The end frames of a catamaran's roof each have two sloping square tubes that don't meet at the ridge. A pair of these parts, one on each face of the tubes, joins them.

- Datum: centreline y = 0, ridge z = 0.
- Tubes: 50 x 50 mm, aluminium, sloping at 25°. Their upper faces pass through y = ±433, z = -82; their inner ends lie about 213 to 234 mm from the centreline.
- A level top edge at z = 0 must carry an antenna plate 260 mm long.
- Lengthwise tubes butt against the face, with tops at z = 0: 25 x 40 mm, centred at y = ±80 or ±66. At the stern two more, 30 x 50 mm and tilted with the roof, butt at y = ±296, z = -46.
- A stop button needs a 22.3 mm hole at y = 0, z = -65.
- An instrument tray hangs on two M8 bolts at y = ±50, z = -95.
- Each pair bears 720 N m: half the boat's weight at mid-span.
- Sea air; 48 a year, all alike.

A bending moment across a gap wants depth, so each yoke is a plate standing on edge, 124 mm deep at the middle and 4 mm thick. It reaches 432 mm to each side and so overlaps the tubes by about 200 mm. Along them its upper edge stops 4 mm below their upper faces, which leaves a land for a fillet weld.

Two slots of 140 x 56 mm take out metal near mid-depth, where it does least. At a slot the section modulus is still about 8.5 cm³, so half of 720 N m gives at most 42 MPa. I want this low, because 6061-T6 keeps only some 100 MPa beside a weld.

The tubes at y = ±80 set where the slots begin. Slots 150 mm long, centred at y = ±150, would come within 1 mm of these tubes' lower outer corners, too little for a fillet weld. So the slots are centred at y = ±155, which leaves about 6 mm there and the same section.

All four plates get the button's hole and the two 9 mm bolt holes, whether used or not, so that there is one part to cut and none to mix up. Everything is in one plane, which suits laser cutting. The yokes are painted after welding.

The model, in build123d:

```python
"""Ridge yoke, drawn flat: X is the brief's y, Y is its z + 1395, and Z is the thickness."""

import math
from collections import namedtuple
from functools import cache
from build123d import *

Drilled = namedtuple("Drilled", "at along d depth kind")  # kind: drill, sunk, tap, fine tap, blind tap, ream, blind ream
PITCH = {3: 0.5, 4: 0.7, 5: 0.8, 6: 1, 8: 1.25, 10: 1.5, 12: 1.75}
DOWN = (0, 0, -1)
SIDES = (-1, 1)
BASE = (Align.CENTER, Align.CENTER, Align.MIN)


def holes(kind, d, depth, along, spots):
    return [Drilled(tuple(at), along, d, depth, kind) for at in spots]


def plate_holes(kind, d, thick, spots):
    return holes(kind, d, thick, DOWN, [(x, y, thick) for x, y in spots])


def polar(r, angle):
    return (r * math.cos(math.radians(angle)), r * math.sin(math.radians(angle)))


SLOPE, EAVE_Y, EAVE_Z = 25, 1040, 1052
PANEL_T = 20
RAFTER = (50, 50, 3)
YOKE_U = 660
WELD_LAND = 4
YOKE_T = 5
RIDGE_YOKE_T = 4
RIDGE_Z = 1395
STOP_Z, BUTTON_HOLE, TRAY_BOLT = 1330, 22.3, (50, 1300)  # panel hole of IEC 60947 buttons
PIVOT_Z = 1395
BOSS_D = 70
TRAY_YOKE_HOLES, RIDGE_YOKE_HOLES = [plate_holes("drill", 9, thick, [(s * TRAY_BOLT[0], TRAY_BOLT[1]) for s in SIDES]) for thick in (YOKE_T, RIDGE_YOKE_T)]


def drill(pattern):
    """Cuts a list of holes in the piece being built. Threads stand at their major diameter."""
    for h in pattern:
        with Locations(Plane(h.at, z_dir=h.along)):
            Cylinder(h.d / 2, h.depth, align=BASE, mode=Mode.SUBTRACT)
            if h.kind == "blind tap":
                Cylinder((h.d - PITCH[h.d]) / 2, h.depth + 2 * PITCH[h.d], align=BASE, mode=Mode.SUBTRACT)
            if h.kind == "blind ream":
                Cylinder(h.d / 2 - 0.1, h.depth + 1, align=BASE, mode=Mode.SUBTRACT)
            if h.kind == "sunk":
                Cone(h.d, h.d / 2, h.d / 2, align=BASE, mode=Mode.SUBTRACT)


def on_slope(u, n):
    """Distance from the centreline and height of a point of the roof."""
    c, s = polar(1, SLOPE)
    return (EAVE_Y - u * c + n * s, EAVE_Z + u * s + n * c)


RAFTER_TOP, RAFTER_UNDER = -PANEL_T - WELD_LAND, -PANEL_T - RAFTER[1] + WELD_LAND  # where plates end on a rafter's side
RIDGE_U = (RIDGE_Z - on_slope(0, RAFTER_TOP)[1]) / math.sin(math.radians(SLOPE))


def yoke_outline(top_u, window, crown=(), apron=()):
    """The plate that ties two rafters at the ridge. window: y, z, length, height. With a crown it carries a boss."""
    half = [*apron, on_slope(YOKE_U, RAFTER_UNDER), on_slope(YOKE_U, RAFTER_TOP), on_slope(top_u, RAFTER_TOP), *crown]
    with BuildSketch() as outline:
        Polygon(*half, *[(-y, z) for y, z in half[::-1]], align=None)
        with Locations([(s * window[0], window[1]) for s in SIDES]):
            SlotOverall(*window[2:], mode=Mode.SUBTRACT)
        with Locations((0, PIVOT_Z if crown else STOP_Z)):
            Circle(BOSS_D / 2 + 0.1 if crown else BUTTON_HOLE / 2, mode=Mode.SUBTRACT)
    return outline.sketch


@cache
def make_ridge_yoke():
    with BuildPart() as yoke:
        extrude(yoke_outline(RIDGE_U, (155, 1328, 140, 56)), RIDGE_YOKE_T)
        drill(RIDGE_YOKE_HOLES)
    return yoke.part


result = make_ridge_yoke()
```
